Wanted: the toothed wheel that drives a rubber track on a panel-cleaning robot.

The belt is T10, 60 mm wide, and needs 38 teeth. Round the middle of its inside runs a V-guide, 13 wide where it meets the wheel's tooth tips, 6.5 high, with flanks at 19 degrees. It takes the side load when the robot turns or crosses a slope, so the wheel must guide it.

The wheel sits on a 31.95 mm shaft with a 62 mm long seat and a 6 × 6 × 28 key that stands 2.5 mm proud. A retaining disc is screwed to each face with six M4 screws on an 88 mm circle. Between the shaft's bearings there are 75 mm.

Peak torque is 20 N m. Expect water and roof grit between belt and wheel. Yearly need: 600.

The teeth, rim, spokes, hub and screw ports are the same all along the width, so I extrude them and saw off 62 mm lengths. An extrusion isn't round enough to run on, so the tips are turned to 119.1 mm in one setting with the 31.98 bore. The belt rides on those tips and clears the roots by 0.4.

The guide's groove is 13.6 wide and 7 deep. The rim's inner face lies only 5.3 below the tips, so the groove cuts through it between the spokes, and grit falls out instead of packing under the guide.

Six spokes 2.2 thick carry the rim. One stands behind the keyway, where the hub is thinnest at about 2 mm. The key presses with 1,250 N on 55 mm², about 23 MPa. The ports at the spokes are tapped M4 from both faces. Hard anodising resists the grit. The bore, keyway and threads are masked for it: a coat 0.05 thick would narrow the bore by about 0.05, and it has only 0.03 of play on the shaft. The threads would lose about 0.1 of pitch diameter, where an M4 screw may have as little as 0.02 of play.

CAD program (build123d, mm):

```python
"""Drive pulley."""

import functools
import math
from build123d import *

B6002 = (15, 32, 9)
EDGE = 0.5
SEAT_GRIP = 0.02  # the wheel's bore is this much under 32
PULLEY_TEETH = 38
BELT_TOOTH = 2.5
GUIDE, GUIDE_FLANK = (13, 6.5), 19  # a K13 V-guide runs round the belt's inside: width, height; degrees a side
GUIDE_PLAY = 0.6
GUIDE_FLOOR = 0.5
PULLEY_R = 59.55
PULLEY_W, PULLEY_RIM, PULLEY_HUB, PULLEY_CORE, SPOKES, SPOKE_T, PORT_R = 62, 2.4, 42, 30, 6, 2.2, 44
ROOT_ROOM = 0.4
PULLEY_KEY = (6, 28)
KEY_DEPTHS = {3: (1.8, 1.4), 5: (3, 2.3), 6: (3.5, 2.8)}  # in the shaft, in the hub
XP = (1, 0, 0)
YP = (0, 1, 0)
ZP = (0, 0, 1)
ZN = (0, 0, -1)


def at(x, y, z, axis=ZP, across=None):
    """A place whose z points along axis; a screw there has its head on that side."""
    return Location(Plane((x, y, z), x_dir=across or (YP if abs(axis[0]) == 1 else XP), z_dir=axis))


def ring(place, pcd, count, start=0):
    return [place * Rot(0, 0, start + 360 * k / count) * Pos(pcd / 2, 0, 0) for k in range(count)]


def corners(points, closed=True):
    """The lines and arcs through points (x, y) or (x, y, radius)."""
    spots, stops = [Vector(p[0], p[1]) for p in points], []
    for k, (p, here) in enumerate(zip(points, spots)):
        if len(p) < 3 or not p[2]:
            stops.append([here])
            continue
        a, b = (spots[k - 1] - here).normalized(), (spots[(k + 1) % len(spots)] - here).normalized()
        half = math.radians(a.get_angle(b)) / 2
        stops.append([here + a * (p[2] / math.tan(half)), here + (a + b).normalized() * (p[2] / math.sin(half) - p[2]), here + b * (p[2] / math.tan(half))])
    edges = []
    for k, stop in enumerate(stops):
        if len(stop) == 3:
            edges.append(Edge.make_three_point_arc(*stop))
        after = stops[(k + 1) % len(stops)][0]
        if (closed or k + 1 < len(stops)) and (after - stop[-1]).length > 1e-6:
            edges.append(Edge.make_line(stop[-1], after))
    return Wire(edges)


def outline(points):
    """A face inside these corners, looking up."""
    area = sum(a[0] * b[1] - b[0] * a[1] for a, b in zip(points, [*points[1:], points[0]]))
    return Face(corners(list(points) if area > 0 else list(points)[::-1]))


def is_groove(steps, k):
    return 0 < k < len(steps) - 1 and steps[k][1] <= 3 and steps[k][0] < min(steps[k - 1][0], steps[k + 1][0])


def stepped(steps, z=0, inside=False):
    """The (r, z) corners of a row of (diameter, length); corners that stand out are chamfered, but not at a groove."""
    points, out = [], -1 if inside else 1
    for k, (d, length) in enumerate(steps):
        ends = []
        for other in (k - 1, k + 1):
            drop = out * (d - steps[other][0]) / 2 if 0 <= other < len(steps) else 2 * EDGE
            ends.append(min(EDGE, drop / 2, length / 3) if drop > 0 and d and (drop >= 1.5 or not 0 <= other < len(steps) if inside else not is_groove(steps, other)) else 0)
        points += [(d / 2 - out * ends[0], z)] * bool(ends[0]) + [(d / 2, z + ends[0]), (d / 2, z + length - ends[1])] + [(d / 2 - out * ends[1], z + length)] * bool(ends[1])
        z += length
    return points


def take(tool, places):
    add([p * tool for p in places], mode=Mode.SUBTRACT)


def drill(places, d, depth, point=False):
    """Holes from each place into the work; a blind one ends in the drill's point."""
    take(Solid.revolve(Plane.XZ * outline([(0, 0), (d / 2, 0), (d / 2, -depth), (0, -depth - 0.3 * d * point)]), 360, Axis.Z), places)


def slab(x0, x1, y0, y1, z0, z1, mode=Mode.ADD):
    add(Solid.make_box(x1 - x0, y1 - y0, z1 - z0, Plane((x0, y0, z0))), mode=mode)


def upright(face, z0, z1, mode=Mode.ADD):
    extrude(Plane.XY.offset(z0) * face, z1 - z0, dir=ZP, mode=mode)


def pulley_ports(z, axis=ZP):
    return ring(at(0, 0, z, axis), 2 * PORT_R, SPOKES)


@functools.cache
def pulley_section(stock=0):
    """The pulley's section: T10 teeth, rim, spokes, hub and screw ports. stock is what the extrusion has on its tips for turning; at 0 they are drawn finished."""
    root = PULLEY_R - BELT_TOOTH - ROOT_ROOM
    with BuildSketch() as sketch:
        Circle(PULLEY_R + stock)
        Circle(root - PULLEY_RIM, mode=Mode.SUBTRACT)
        with PolarLocations(0, PULLEY_TEETH, 90):
            add(outline([(root, -2.1, 0.6), (root + 4, -4), (root + 4, 4), (root, 2.1, 0.6)]), mode=Mode.SUBTRACT)
        with PolarLocations(root / 2 - 0.5, SPOKES):
            Rectangle(root - 1, SPOKE_T)
        Circle(PULLEY_HUB / 2)
        with PolarLocations(PORT_R, SPOKES):
            Circle(4.2)
            Circle(3.3 / 2, mode=Mode.SUBTRACT)
        Circle(PULLEY_CORE / 2, mode=Mode.SUBTRACT)
    return sketch.face()


def keyway(key, bore, length):
    """Cuts a hub for its key, on +x."""
    slab(0, bore / 2 + KEY_DEPTHS[key[0]][1], -key[0] / 2, key[0] / 2, 0, length, Mode.SUBTRACT)


PULLEY_BORE = [(B6002[1] - SEAT_GRIP, PULLEY_W)]
GUIDE_LEAN = math.tan(math.radians(GUIDE_FLANK))
PULLEY_GROOVE = (GUIDE[0] + GUIDE_PLAY, GUIDE[1] + GUIDE_FLOOR)  # width, depth; it opens the rim between the spokes, and grit falls through


def vee(r, middle, wide, deep):
    """The (r, z) section of the belt's guide or of its groove, wide at the radius r; it runs on a little beyond r."""
    return outline([(r + rise, middle + s * (wide / 2 + rise * GUIDE_LEAN)) for rise, s in ((0.5, -1), (0.5, 1), (-deep, 1), (-deep, -1))])


keyed = True

with BuildPart() as wheel:
    upright(pulley_section(), 0, PULLEY_W)
    revolve(Plane.XZ * outline([(0, 0), *stepped(PULLEY_BORE, inside=True), (0, PULLEY_W)]), Axis.Z, mode=Mode.SUBTRACT)
    revolve(Plane.XZ * vee(PULLEY_R, PULLEY_W / 2, *PULLEY_GROOVE), Axis.Z, mode=Mode.SUBTRACT)
    drill(pulley_ports(PULLEY_W) + pulley_ports(0, ZN), 4, 12)
    if keyed:
        keyway(PULLEY_KEY, B6002[1], PULLEY_W)

result = wheel.part
```
